A small lamp on a control board has to show as a green line on the front of a laboratory heat sealer. Please design the piece that carries the light forward.

Measure from the board's front face. The lamp is on the board, in line with the middle of the slot; keep 2 mm free in front of the board for it. The front moulding's inner face is 15.5 mm away and slightly hollow, with a radius of 697.5 mm. Its slot is 26.2 mm wide and 2.6 mm high. At the slot's middle the moulding's outer face is 17 mm from the board.

The line should fill the slot and be lit over its whole width, and the piece must not push out through the front or drop back onto the board. It is fitted from behind before the board goes in. The front is wiped with 70% ethanol. No load beyond a wiping finger. 1,000 pieces a year.

The light starts at a small lamp and has to leave through a slot 26 mm wide, so the piece is a flat fan of green polycarbonate, which passes light and can be moulded to shape. It is 2.4 mm thick throughout.

The rear face is 6 mm wide and stops 2 mm short of the board. Light entering polycarbonate bends to within about 39° of straight ahead. Over the 15.4 mm to the front it can spread 12.5 mm each way from the middle of that face, and further from its edges, so it reaches the slot's ends at 13 mm. The flanks open at about 52°, outside that spread, and do not cut it off.

Reaching the ends is not enough, though. Light that gets there leaves a smooth front face about 60° or more off straight ahead, so from in front a clear piece shows a spot at most 6 mm wide, not a 26 mm line. The piece is therefore moulded in a light-diffusing grade of the green polycarbonate, which scatters light toward the viewer over the whole width. The line is dimmer than that spot would be, and dimmest at its ends, which lie farthest from the lamp.

In front, a nose of 26 × 2.4 mm enters the slot with 0.1 mm all round and stands 0.4 mm out at the middle. Behind it the fan is 34 mm wide. The 4 mm shoulders follow the moulding's curve, stop the piece from coming through and take the cement that holds it.

CAD program (build123d, mm):

```python
"""Indicator. A light guide from the board's lamp to the slot.

The board's front face is at y = -44, and the front lies toward -y; x = 0 and z = 0 are the slot's middle.
Material: green polycarbonate, light-diffusing grade; a clear one would show a spot, not a line.
"""

from build123d import *

HEIGHT = 362
FRONT = -62
CROWN = 700
WALL = 2.5
LAMP = (26, 2.4)
PANEL_Y = -44


def block(xs, ys, zs, mode=Mode.ADD):
    with Locations((sum(xs) / 2, sum(ys) / 2, sum(zs) / 2)):
        Box(*(abs(b - a) for a, b in (xs, ys, zs)), mode=mode)


def crown(apex, wall=0):
    """All that lies behind the curved front, or behind its wall."""
    return Solid.make_cylinder(CROWN - wall, 4 * HEIGHT, Plane((0, apex + CROWN, -2 * HEIGHT)))


with BuildPart() as guide:
    with BuildSketch():
        Polygon((LAMP[0] / 2 + 4, FRONT), (LAMP[0] / 2 + 4, FRONT + 5), (3, PANEL_Y - 2), (-3, PANEL_Y - 2), (-LAMP[0] / 2 - 4, FRONT + 5), (-LAMP[0] / 2 - 4, FRONT), align=None)
    extrude(amount=LAMP[1] / 2, both=True)
    add(crown(FRONT, WALL), mode=Mode.INTERSECT)
    block((-LAMP[0] / 2, LAMP[0] / 2), (FRONT + 0.6, FRONT + 4), (-LAMP[1] / 2, LAMP[1] / 2))

result = guide.part
```
